Drive wheel for a mower's rubber track, 600 a year. Everything is measured from the wheel's axis.

The track has steel cores every 67 mm, rounded to 11 mm radius, which stand 6 mm proud of its inner face. That face wraps the wheel at 82 mm radius, and the cords run 3.3 mm further out. Between the cores are pockets 43 mm long, 16 mm wide and 8 mm deep. The wheel must guide the track sideways to about 2 mm either way.

It mounts on a hub with a 45 mm spigot and a 98 mm flange, 8 mm thick, on the outer side. Four M10 × 20 bolts come through the flange on a 76 mm circle. Torque is 69 N m in steady use and 105 N m at peak. Mud, grit and stones get between wheel and track.

Eight cores at 67 mm make 536 mm, the circumference at the cords' 85.3 mm radius, so the wheel has eight teeth.

The gullets have a 19 mm radius against the cores' 11 mm, so a core rolls in easily and mud has a way out. Their floor lies at 76 mm, where the cores' tops run. Teeth reach 89 mm, 1 mm short of the pockets' floor, and their tips are rounded 5 mm.

Thickness follows from guidance: 12 mm in a 16 mm pocket leaves 2 mm each side. It also gives the M10 bolts 12 mm of thread, so no nuts are needed behind. At peak, one tooth may take 105 / 0.0853 = 1,230 N, only about 3 MPa in shear across its 35 × 12 mm neck. I choose S355 plate, laser-cut and tapped.

The bore is 45.3 mm, to centre on the spigot. Four curved slots between the bolts, just outside the flange, save about 0.2 kg.

The model, in CadQuery:

```python
"""Sprocket."""

import math
import cadquery as cq


def sin(degrees):
    return math.sin(math.radians(degrees))


def cos(degrees):
    return math.cos(math.radians(degrees))


def polar(centre, radius, degrees):
    return centre[0] + radius * cos(degrees), centre[1] + radius * sin(degrees)


CORE_PROUD = 6
SPROCKET_WRAP, SPROCKET_TIP, SPROCKET_T, TEETH, GULLET_R = 82, 89, 12, 8, 19
GULLET_AT, HUB_BOLT_AT, HUB_PCD = 7.5, 25, 76
SPROCKET_SLOT = (55, 10, 42)  # radius, width before the 2 mm that is added below, degrees
HUB_D = 45
HUB_BOLTS = [polar((0, 0), HUB_PCD / 2, HUB_BOLT_AT + 90 * k) for k in range(4)]

gullets = (
    cq.Workplane("XY")
    .polarArray(SPROCKET_WRAP - CORE_PROUD + GULLET_R, GULLET_AT, 360, TEETH)
    .circle(GULLET_R)
    .extrude(SPROCKET_T, both=True)
)
sprocket = (
    cq.Workplane("XY")
    .circle(SPROCKET_TIP)
    .extrude(SPROCKET_T / 2, both=True)
    .cut(gullets)
    .edges("|Z")
    .fillet(5)
)

holes = (
    cq.Workplane("XY")
    .circle(HUB_D / 2 + 0.15)
    .pushPoints(HUB_BOLTS)
    .circle(5)
    .extrude(SPROCKET_T, both=True)
)
sprocket = sprocket.cut(holes)

slot_r = SPROCKET_SLOT[0]
slot_end_r = (SPROCKET_SLOT[1] + 2) / 2
inner, outer = slot_r - slot_end_r, slot_r + slot_end_r
for k in range(4):
    middle = HUB_BOLT_AT + 45 + 90 * k
    start = middle - SPROCKET_SLOT[2] / 2
    end = middle + SPROCKET_SLOT[2] / 2
    slot = (
        cq.Workplane("XY")
        .moveTo(*polar((0, 0), inner, start))
        .threePointArc(polar((0, 0), inner, middle), polar((0, 0), inner, end))
        .threePointArc(polar(polar((0, 0), slot_r, end), slot_end_r, end + 90), polar((0, 0), outer, end))
        .threePointArc(polar((0, 0), outer, middle), polar((0, 0), outer, start))
        .threePointArc(polar(polar((0, 0), slot_r, start), slot_end_r, start - 90), polar((0, 0), inner, start))
        .close()
        .extrude(SPROCKET_T, both=True)
    )
    sprocket = sprocket.cut(slot)

result = sprocket
```
